- Service door at the back of a round robot. Behind it lie fuses and the battery's plug, and it carries the charging contacts.
- Datum: the robot's axis, and the foot of the rear cover, 90 mm above the floor.
- Opening in the cover: 200 × 132 mm, corners 10, centred at z = 104, with a seat 1.6 mm deep. The cover is round there, radius 248, leaning out by 0.6°. M4 inserts on the middle line at z = 45 and 163.
- Two flat contacts, 66 × 14 mm, centred at z = 76 and 98 to suit a dock. M4 studs at y = ±26 hold each one. Its lead's stud is at y = 12 on the lower and -12 on the upper; a 7 mm nut there must bear on the brass itself.
- An M19 switch and two M18 sensors, all needing a flat wall.
- Charges unattended at 8 A, so the plastic must put itself out.
- Nothing beyond 270 mm from the axis. 1,000 a year.

The opening is curved, but contacts, switch and sensors need a flat wall. The panel therefore has a thin rim that follows the cover and a flat-faced box, 96 × 84 mm, that stands out of it. The face lies 252 mm from the axis, about 4 mm proud of the round wall in the middle, so the dock's bars reach the contacts before the cover.

Flame-rated ABS is chosen for the unattended charging, and one moulding combines curve and box. The box's face is 2.5 mm thick and its sides 2 mm, with 2° of draft. The rim is about 1.9 mm thick, has 0.3 mm of play all round and stands 0.3 mm proud.

The contacts' fixing studs pass 4.5 mm holes. Each lead's stud has a 9.5 mm hole, wide enough for the nut to reach the brass. No plastic then lies in the current's joint to creep and loosen it. The switch takes a 19.2 mm hole at z = 126, with an 18.2 mm sensor hole 30 mm to each side. Two M4 screws release the door.

CAD program (build123d, mm):

```python
"""Rear panel. The door to the fuses and the pack's plug. It carries the charging contacts, the main switch and the rear sensors"""

import math
from functools import cache
from build123d import *

DRAFT = 0.6  # degrees on the tall gloss walls
LEAN = math.tan(math.radians(DRAFT))
BOX_ROOT = 1
REBATE = 1.6
PROUD = 0.3
BOND = 0.05
CLEAR = {3: 3.4, 4: 4.5, 5: 5.5, 6: 6.6, 8: 9, 10: 10.5}  # clearance holes
SHELL_H = 202
SHELL_R = 247
PANEL_Z, PANEL_SIZE, PANEL_BOX, PANEL_X, PANEL_T = 104, (200, 132), (96, 84), 252, 2.5  # rear panel
PANEL_SCREW_ZS = (PANEL_Z - 59, PANEL_Z + 59)
CONTACT_ZS = (76, 98)
SWITCH_Z = 126
FIXING_Y = 26
TERMINAL_Y = 12
TERMINAL_WAY_D = 9.5
SENSOR_Y = 30
SENSOR_D = 18
BUTTON_HOLE = 19.2


def outline(points, plane=Plane.XY):
    """A sketch through the corners (u, v); a third number rounds that corner."""
    with BuildSketch(plane) as sketch:
        Polygon(*[p[:2] for p in points], align=None)
        for u, v, *radius in points:
            if radius:
                fillet(sketch.vertices().sort_by_distance((u, v, 0))[0], radius[0])
    return sketch.sketch


def spun(*points):
    """A solid of revolution about z through the corners (r, z)."""
    with BuildPart() as solid:
        revolve(outline(points, Plane.XZ), Axis.Z)
    return solid.part


def block(x0, x1, y0, y1, z0, z1, corner=0, draft=0):
    """A block that narrows upward by its draft."""
    with BuildPart() as solid:
        with BuildSketch(Plane.XY.offset(z0)):
            with Locations(((x0 + x1) / 2, (y0 + y1) / 2)):
                if corner:
                    RectangleRounded(x1 - x0, y1 - y0, corner)
                else:
                    Rectangle(x1 - x0, y1 - y0)
        extrude(amount=z1 - z0, taper=draft)
    return solid.part


def oblong(size, z, corner):
    """A rounded rectangle seen from the front."""
    return outline([(size[0] / 2 * i, z + size[1] / 2 * j, corner) for i, j in ((1, -1), (1, 1), (-1, 1), (-1, -1))], Plane.YZ)


def prism(shape, way, grow=0):
    """A front view's outline, grown or shrunk, drawn out to the front (way -1) or to the rear (1)."""
    face = Face(shape.face().outer_wire().offset_2d(grow)) if grow else shape.face()
    return Solid.extrude(face, (300 * way, 0, 0))


def patch(shape, way, cone, outer, inner, grow=0):
    """What lies within the outline, between two depths under a round wall."""
    return (prism(shape, way, grow) & cone(outer)) - cone(inner)


def box_root(part):
    """The edges where a box meets the one face that it stands on."""
    return part.faces().filter_by(lambda f: bool(f.inner_wires()))[0].inner_wires()[0].edges()


def shell_r(z, depth=0):
    return SHELL_R - depth + z * LEAN


@cache
def shell_cone(depth):
    """All that lies so deep under the lower shells' outer face. Its seam stands at the side."""
    return spun((0, -10), (shell_r(-10, depth), -10), (shell_r(SHELL_H + 20, depth), SHELL_H + 20), (0, SHELL_H + 20)).rotate(Axis.Z, 90)


def panel_shape():
    return oblong(PANEL_SIZE, PANEL_Z, 10)


CONTACT_FIXINGS = [(y, z) for z in CONTACT_ZS for y in (-FIXING_Y, FIXING_Y)]
CONTACT_TERMINALS = [(side * TERMINAL_Y, z) for side, z in zip((1, -1), CONTACT_ZS)]


def panel_box(inset, x, edge):
    """The flat-faced box that stands out of the rear panel."""
    w, h = PANEL_BOX[0] / 2 - inset, PANEL_BOX[1] / 2 - inset
    box = block(-w, w, -h, h, 0, x - 238, 6 - inset, 2)
    return box.fillet(edge, box.edges().group_by(Axis.Z)[-1]).moved(Location(Plane.YZ) * Pos(0, PANEL_Z, 238))


with BuildPart() as panel:
    add(patch(panel_shape(), 1, shell_cone, -PROUD, REBATE - BOND, -0.3))
    add(panel_box(0, PANEL_X, 2) - shell_cone(0.5))
    fillet(box_root(panel), BOX_ROOT)
    add(panel_box(2, PANEL_X - PANEL_T, BOX_ROOT), mode=Mode.SUBTRACT)
    with BuildSketch(Plane.YZ.offset(PANEL_X)):
        with Locations(*CONTACT_FIXINGS, *[(0, z) for z in PANEL_SCREW_ZS]):
            Circle(CLEAR[4] / 2)
        with Locations(*CONTACT_TERMINALS):
            Circle(TERMINAL_WAY_D / 2)
        with Locations((0, SWITCH_Z)):
            Circle(BUTTON_HOLE / 2)
        with Locations((-SENSOR_Y, SWITCH_Z), (SENSOR_Y, SWITCH_Z)):
            Circle(SENSOR_D / 2 + 0.1)
    extrude(amount=-10, mode=Mode.SUBTRACT)

result = panel.part
```
